- Left half of a trough along the front of a milling machine. It catches chips and coolant; an auger moves the chips left.
- Datum: auger axis. x from the machine's middle (left is negative), y back, z up.
- Auger: 100 mm across, about 25 kg in all, lying on the trough's floor at 20 rpm.
- Machine base: front face at y = 70, reaching left to x = -450 with its corner rounded by 20 mm, with M6 threads at x = -100 and -320, z = 43.
- Left of the base, a chip pan drips in at y = 55, z = 53.
- Front guard: inner face at y = -142.5; its top fold reaches back to y = -113, underside at z = 182.5. At x = 0 an upright seam, 3 mm to each side, also reaches back to y = -113.
- The right half joins at x = 0, a 6 mm end plate at x = -1,931.5.
- Coolant, 40 L/min, must drain into a basket between x = -1,855 and -1,165, y = -55 and 125.
- Quantity: 40 a year.

The section follows the auger: a 50 mm flat floor, two slopes near 45 degrees and upright walls. The floor's inner face is 52 mm below the axis, 2 mm under the centred coil, and the slopes are about 4 mm off, so few chips stay behind.

The rear wall stands flat on the base and ends at z = 57, behind the pan's drip edge. In front of the base there is no pan, and coolant that runs down the casting would seep behind a bare wall. So once the trough is screwed on, the wall's top edge gets a 5 mm bead of polyurethane sealant from x = -430 to 0. Left of that the base's rounded corner leaves a gap that widens to 20 mm; it is packed with foam cord and sealed over, up to the pan. The front wall rises to z = 100, then leans forward to a lip under the guard's fold, so what runs down inside the guard lands in the trough. A notch 4 mm wide and 34 mm long clears the seam. Coolant that runs down the seam would leak through the 1 mm left beside it, so the notch is filled with the same sealant once the guard is on, and the seam's rear edge is covered with it from there up to the fold. Whoever takes the trough off must cut the sealant first and renew it afterwards.

Thirty-three slots of 4 x 16 mm drain the floor. Their 2,112 mm² pass 40 L/min at 0.32 m/s, and the coil sweeps over them.

It is 2.5 mm S235, laser-cut and bent, 1,931.5 mm long so that it comes out of a 2 m sheet. It is welded to its neighbours before powder coating. The turning coil will wear the paint off the floor.

The part in build123d (millimetres):

```python
"""Left chip trough."""

import math
from collections import namedtuple
from build123d import *

UP = (0, 0, 1)
RIGHT = (1, 0, 0)
BACK = (0, 1, 0)
CUT = Mode.SUBTRACT
HOME = Location()
SKETCH_PLANES = {"X": (Plane.YZ, RIGHT), "Y": (Plane.XZ, BACK), "Z": (Plane.XY, UP)}
CLEARANCE = {3: 3.4, 4: 4.5, 5: 5.5, 6: 6.6, 8: 9, 10: 11, 12: 13.5, 16: 17.5, 24: 26}
G1_8, G1_4, G3_8, G1_2 = 9.73, 13.16, 16.66, 20.96  # pipe threads, ISO 228
PITCH = {3: 0.5, 4: 0.7, 5: 0.8, 6: 1, 8: 1.25, 10: 1.5, 12: 1.75, 16: 2, 24: 3, G1_8: 0.907, G1_4: 1.337, G3_8: 1.337, G1_2: 1.814}
CAP_HEAD = {4: (7, 4, 3), 5: (8.5, 5, 4), 6: (10, 6, 5), 8: (13, 8, 6), 10: (16, 10, 8), 12: (18, 12, 10), 16: (24, 16, 14), 24: (36, 24, 19)}
BASE_FRONT = 215
HALF_W = 1940
SHEET_T = 2.5
FOLD = 32
INNER_HALF = HALF_W - SHEET_T
TROUGH_LIP = (12, 477)
AUGER_Y = 145
AUGER_Z = 305
AUGER_D = 100
TROUGH_END_T = 6


def frame(origin, z=UP, x=RIGHT):
    return Plane(origin, x_dir=x, z_dir=z).location


def point(at, p=(0, 0, 0)):
    """A point of the frame at, in the frame that holds it."""
    return tuple(round(v, 10) for v in (at * Pos(*p)).position)


def direction(at, way):
    return tuple(round(a - b, 10) for a, b in zip(point(at, way), point(at)))


def flipped(p):
    return (-p[0], p[1], p[2])


def grid(xs, ys, zs):
    return [(x, y, z) for x in xs for y in ys for z in zs]


def pair(half, middle=0):
    return (middle - half, middle + half)


def spaced(first, last, count):
    return [first + (last - first) * k / (count - 1) for k in range(count)]


def tan(angle):
    return math.tan(math.radians(angle))


def oblong(u0, u1, v0, v1, r=0):
    return [(u0, v0, r), (u1, v0, r), (u1, v1, r), (u0, v1, r)]


def outline(points):
    """A sketch through corners (u, v) or (u, v, radius)."""
    corners = []
    for before, here, after in zip(points[-1:] + points[:-1], points, points[1:] + points[:1]):
        p, r = Vector(here[:2]), here[2] if len(here) > 2 else 0
        a, b = (Vector(before[:2]) - p).normalized(), (Vector(after[:2]) - p).normalized()
        half = math.radians(a.get_angle(b)) / 2
        corners.append([p + a * (r / math.tan(half)), p + (a + b).normalized() * (r / math.sin(half) - r), p + b * (r / math.tan(half))] if r else [p])
    edges = []
    for corner, following in zip(corners, corners[1:] + corners[:1]):
        if len(corner) == 3:
            edges.append(Edge.make_three_point_arc(*corner))
        if (corner[-1] - following[0]).length > 1e-6:
            edges.append(Edge.make_line(corner[-1], following[0]))
    return Face(Wire(edges))


def extrusion(axis, points, start, end):
    plane, way = SKETCH_PLANES[axis]
    return Solid.extrude(Pos(Vector(way) * start) * plane.location * outline(points), Vector(way) * (end - start))


def prism(axis, points, *spans, mode=Mode.ADD):
    """Extrudes an outline along X (y, z), Y (x, z) or Z (x, y) over each span (from, to)."""
    add([extrusion(axis, points, *span) for span in spans], mode=mode)


def blocks(*extents, r=0, axis="Z", mode=Mode.ADD):
    """Boxes (x0, x1, y0, y1, z0, z1), their edges along the axis rounded by r."""
    k = 2 * "XYZ".index(axis)
    add([extrusion(axis, oblong(*e[:k], *e[k + 2:], r), *e[k:k + 2]) for e in extents], mode=mode)


def core_size(d, pitch):
    """The stock drill for a thread."""
    return round(d - pitch, 1) if d - pitch <= 13 else round(2 * (d - pitch)) / 2


def drill_point(d, depth, angle=140):
    return [(d / 2, depth), (0, depth + d / 2 * tan(90 - angle / 2))]


def tapped_end(d, depth, pitch):
    return [(d / 2, depth), (core_size(d, pitch) / 2, depth), *drill_point(core_size(d, pitch), depth + 2 * pitch)]


def drills(profile, way, spots):
    drill = Solid.revolve(Plane.XZ.location * outline(profile), 360, Axis.Z)
    return [Plane(p, z_dir=way).location * drill for p in spots]


def bent_section(points, t):
    """The section of bent sheet: one face runs through the points, the metal lies to its right. A third number is an inside radius other than t."""
    ways = [(Vector(b[:2]) - Vector(a[:2])).normalized() for a, b in zip(points, points[1:])]
    near, far = [], []
    for p, a, b in zip(points, ways[:1] + ways, ways + ways[-1:]):
        turn, r = a.cross(b).Z, p[2] if len(p) > 2 else t
        shift = Vector(a.Y + b.Y, -a.X - b.X) * (t / (1 + a.dot(b)))
        radii = (0, 0) if abs(turn) < 1e-9 else (r, r + t) if turn > 0 else (r + t, r)
        near.append((p[0], p[1], radii[0]))
        far.append((p[0] + shift.X, p[1] + shift.Y, radii[1]))
    return near + far[::-1]


def folded(axis, points, t, *spans):
    """Sheet with parallel bends, along an axis."""
    prism(axis, bent_section(points, t), *spans)


class Screws(namedtuple("Screws", "head d length grip way spots sunk", defaults=(0,))):
    """A set of like screws. spots lie under the heads, way is where they point, grip is what they clamp, sunk a counterbore's depth."""

    def placed(self, at):
        return self._replace(way=direction(at, self.way), spots=[point(at, p) for p in self.spots])

    def left(self):
        return self._replace(way=flipped(self.way), spots=[flipped(p) for p in self.spots])

    def threads(self, at=HOME):
        """The tapped holes that a bought piece in the frame at has for them."""
        own = self.placed(at.inverse())
        return [thread(False, self.d, PITCH[self.d], *(tuple(Vector(p) + Vector(own.way) * s) for s in (self.grip, self.length + 0.6 * self.d))) for p in own.spots]


def thread(male, d, pitch, start, end):
    """start and end: points, or heights on the Z axis."""
    start, end = (list(p) if isinstance(p, tuple) else [0, 0, p] for p in (start, end))
    return {"male": male, "d": d, "pitch": pitch, "from": start, "to": end}


def screw_holes(at, *sets, clearance=CLEARANCE):
    """Drills the piece that stands in the frame at: clearance within the screws' grip, tapped two pitches past their tips beyond it."""
    tools = []
    for s in sets:
        s = s.placed(at.inverse())
        clear, seat = clearance[s.d] / 2, CAP_HEAD[s.d][0] / 2 + 1
        mouth = [(0, -s.sunk), (seat, -s.sunk), (seat, 0)] if s.sunk else [(0, 0)]
        tools += drills([*mouth, (clear, 0), (clear, s.grip), (s.d / 2, s.grip), *tapped_end(s.d, s.length + 2 * PITCH[s.d], PITCH[s.d])], s.way, s.spots)
    add(tools, mode=CUT)


TROUGH = Pos(0, AUGER_Y, AUGER_Z)
TROUGH_SCREWS = Screws("Button", 6, 16, SHEET_T, BACK, grid((-320, -100, 100, 320), [BASE_FRONT - SHEET_T], [348]))
hand = -1

half, floor, lip = BASE_FRONT - AUGER_Y, -AUGER_D / 2 - 4.5, (TROUGH_LIP[0] - AUGER_Y, TROUGH_LIP[1] - AUGER_Z)
with BuildPart() as trough:
    folded("X", [(half, 57), (half, -10), (25, floor), (-25, floor), (-half, -10), (-half, 100), lip], SHEET_T, sorted((0, hand * (INNER_HALF - TROUGH_END_T))))  # its rear wall's top edge is sealed to the base
    with Locations(frame((0, *lip), (0, -half - lip[0], 100 - lip[1]), RIGHT)):  # its lip reaches under the front guard's fold, and round the guard's seam; sealant fills the notch
        blocks((-4, 4, -5, 5, -1, FOLD + 2), mode=CUT)
    if hand < 0:
        blocks(*((*pair(2, x), -8, 8, floor - 1, floor + 4) for x in spaced(-1830, -1190, 33)), mode=CUT)  # strainer over the basket
    screw_holes(TROUGH, TROUGH_SCREWS)

result = trough.part
```
